Design the end piece of a drone's right wing. It should close the wing, turn its tip up to weaken the tip vortex, and hold the outer ends of the spar and of the aileron's hinge pin.

Heights are from the chord plane, y runs aft from the spar's axis, and depth runs outward from the last rib's face.
- Wing section at the joint: chord 216 mm, leading edge at y −65, at most 19 mm above the chord plane and 9.2 mm below.
- Spar: 19.9 mm tube, centred 5.5 mm high, standing out by 18 mm.
- Hinge pin: 2 mm rod at y 108, 3.5 mm high, standing out by 4 mm.
- The aircraft's span limit leaves 290 mm outward.
- Air load: about 12 N in a 3 g turn.
- Weight counts double this far out. It stays outdoors in sun and drizzle.

Volume: 150 a year.

A shape that sweeps and curls at once would need a split mould, which 150 a year won't repay. I sinter it in nylon 12, then fill and paint it.

It reaches 130 mm out. The leading edge sweeps back, and the surface curls up to about 45° and ends nearly 60 mm above the chord plane. The chord falls from 216 to 21 mm, so little area and weight sit at the very end.

The inner part is hollow, with walls of about 1 mm, to roughly 97 mm out. Beyond that it is drawn solid, which is wrong this far out: the section is still about 14 mm thick there. Before it is made, the hollow must run on to about 117 mm out, where the section is down to 7 mm. With the same walls that saves some 18 g. The root keeps an end wall about 6 mm thick, to bond to the rib. It has a 20.2 mm hole for the spar, and two slots that let the powder out and save weight. A 2.3 mm hole, 5 mm deep, takes the hinge pin with room for glue.

CAD program (FreeCAD, mm):

```python
"""Right winglet, built as the left one and mirrored.

x = 0 is the aircraft's middle: the last rib's face lies at x = -1360, and depth runs toward -x. y and z are the brief's."""

import FreeCAD as App
import Part
from FreeCAD import Vector
import math

BOND = 0.12  # glue line
ROUGH_FIT = 0.3
PLY = 3
SHELL = 0.8  # least wall of the hollow nylon flying surfaces; the winglet's is 0.2 thicker
ROOT_ROW, TIP_ROW = (100, 300, 28.5), (1360, 216, 18.5)  # station, chord, height above the chord plane
WING_BELOW, WING_EDGE, SPAR_AT = 8.5, 0.9, 0.3
ROOT_X = 118.3
TIP_X = TIP_ROW[0]
SPAR_Z = 5.5
OUTER_SPAR = (19.9, 18)
RIB_X = (ROOT_X, 270, 420, 522, 555, 755, 885, 1010, 1190, TIP_X - PLY)  # inner faces
WINGLET_ROWS = [  # x, z, cant, leading edge, trailing edge, height above and below the chord
    (1385, 0, 0, -62, 150, 18.2, 8.4),
    (1409, 1.5, 9, -55, 150, 17, 8),
    (1431, 7, 23, -43, 150, 15, 7),
    (1449, 17, 37, -20, 151, 11.5, 5.5),
    (1463, 30, 45, 24, 153, 8, 4),
    (1477, 44, 46, 80, 157, 4.6, 2.4),
    (1490, 57, 46, 140, 161, 1.4, 1),
]
END_GAP, COVE_X = 2, RIB_X[5] + PLY  # a nylon flap grows 1.5 at each end in 45 K
AILERON_Y = 108
AILERON_X = (COVE_X + END_GAP, TIP_X - END_GAP)
HINGE_D = 2


def rod(a, b, d):
    """A cylinder from a to b."""
    way = b - a
    return Part.makeCylinder(d / 2, way.Length, a, way)


def slot(x, y, z, length, width, depth):
    """A round-ended slot along y, centred at y and z, that runs from x toward +x."""
    a, r = (length - width) / 2, width / 2
    outline = Part.Wire([
        Part.LineSegment(Vector(x, y - a, z - r), Vector(x, y + a, z - r)).toShape(),
        Part.Arc(Vector(x, y + a, z - r), Vector(x, y + a + r, z), Vector(x, y + a, z + r)).toShape(),
        Part.LineSegment(Vector(x, y + a, z + r), Vector(x, y - a, z + r)).toShape(),
        Part.Arc(Vector(x, y - a, z + r), Vector(x, y - a - r, z), Vector(x, y - a, z - r)).toShape(),
    ])
    return Part.Face(outline).extrude(Vector(depth, 0, 0))


def between(first, last, at):
    """The row at a station between two rows that begin with their stations."""
    return [a + (b - a) * (at - first[0]) / (last[0] - first[0]) for a, b in zip(first[1:], last[1:])]


def faired(rows, at):
    """The row at a station, on smooth curves that never overshoot the rows."""
    rates = [[(q - p) / (b[0] - a[0]) for p, q in zip(a[1:], b[1:])] for a, b in zip(rows, rows[1:])]
    slopes = [rates[0], *([2 * p * q / (p + q) if p * q > 0 else 0 for p, q in zip(a, b)] for a, b in zip(rates, rates[1:])), rates[-1]]
    k = sum(row[0] <= at for row in rows[1:-1])
    step = rows[k + 1][0] - rows[k][0]
    t = (at - rows[k][0]) / step
    return [(1 + 2 * t) * (1 - t) ** 2 * a + t * (1 - t) ** 2 * step * p + t * t * (3 - 2 * t) * b + t * t * (t - 1) * step * q
            for a, b, p, q in zip(rows[k][1:], rows[k + 1][1:], slopes[k], slopes[k + 1])]


def foil_point(row, t, side, inset=0.0):
    """A point at t squared of the chord. The wing's section is close to Clark Y; equal heights give a symmetric one."""
    front, chord, above, below, edge = row

    def at(t):
        u = t * t
        height = below / (0.233 + 0.53 * u) if side < 0 and below != above else above * (2.42 + 0.5 * u)
        return Vector(front + chord * u, side * (t * (1 - u) * height + edge * u), 0)

    way = at(t + 1e-4) - at(t - 1e-4)
    way.normalize()
    return at(t) + Vector(way.y, -way.x, 0) * (side * inset)


def foil_t(row, y):
    return math.sqrt((y - row[0]) / row[1])


def foil_height(row, y, side, inset=0.0):
    return foil_point(row, foil_t(row, y), side, inset).y


def foil_edge(row, side, inset, first, last):
    curve = Part.BSplineCurve()
    curve.interpolate(Points=[foil_point(row, first + (last - first) * k / 16, side, inset) for k in range(17)],
                      Parameters=[float(k) for k in range(17)])
    return curve


def foil_wire(row, inset, back):
    """A closed section, cut square at back."""
    top, bottom = (foil_edge(row, side, inset, 0, foil_t(row, back)) for side in (1, -1))
    tail = Part.LineSegment(top.EndPoint, bottom.EndPoint)
    return Part.Wire([top.toShape(), tail.toShape(), bottom.toShape()])


def wing_row(x):
    chord, above = between(ROOT_ROW, TIP_ROW, x)
    return -SPAR_AT * chord, chord, above, WING_BELOW, WING_EDGE


def set_back(row, by):
    """A section with its nose further aft: inside a swept surface it keeps the nose's wall thick."""
    return row[0] + by, row[1] - by, *row[2:]


def upturned(root_x, root_row, rows, inset=0.0, short=0.0, part=(0, 1)):
    """A tip that sweeps back and curls up from a root section; part is the share of it, from the root."""
    front, chord, above, below, edge = root_row
    steps = [(k / len(rows), *row) for k, row in enumerate([(root_x, 0, 0, front, front + chord, above, below), *rows])]
    wires = []
    for k in range(15):
        x, z, cant, front, back, above, below = faired(steps, part[0] + (part[1] - part[0]) * k / 14)
        c, s = math.cos(math.radians(cant)), math.sin(math.radians(cant))
        wire = foil_wire(set_back((front, back - front, above, below, edge), 1.5 * inset), inset, back - short)
        wire.Placement = App.Placement(Vector(x, 0, z), App.Rotation(Vector(0, 1, 0), Vector(-s, 0, c), Vector(c, 0, s), "XYZ"))
        wires.append(wire)
    return Part.makeLoft(wires, True, False, False, 8)


def aileron_hinge(x):
    """A point of the hinge line, which lies midway between the skins."""
    ends = [(at, sum(foil_height(wing_row(at), AILERON_Y, side) for side in (1, -1)) / 2) for at in AILERON_X]
    return Vector(x, AILERON_Y, *between(*ends, abs(x)))


def make_left_winglet():
    root = TIP_X + BOND
    winglet = upturned(root, wing_row(root), WINGLET_ROWS)
    winglet = winglet.cut(upturned(root, wing_row(root), WINGLET_ROWS, SHELL + 0.2, 18, (0.035, 0.65)))
    for hole in (
        Part.makeCylinder((OUTER_SPAR[0] + ROUGH_FIT) / 2, 8, Vector(root, 0, SPAR_Z), Vector(1, 0, 0)),
        slot(root, 52, 5, 68, 13, 8),
        slot(root, -33, 4, 32, 13, 8),
        rod(aileron_hinge(root - 1), aileron_hinge(root + 5), HINGE_D + ROUGH_FIT),
    ):
        winglet = winglet.cut(hole)
    return winglet


piece = make_left_winglet()

result = piece.mirror(Vector(0, 0, 0), Vector(1, 0, 0))
Part.show(result)
```
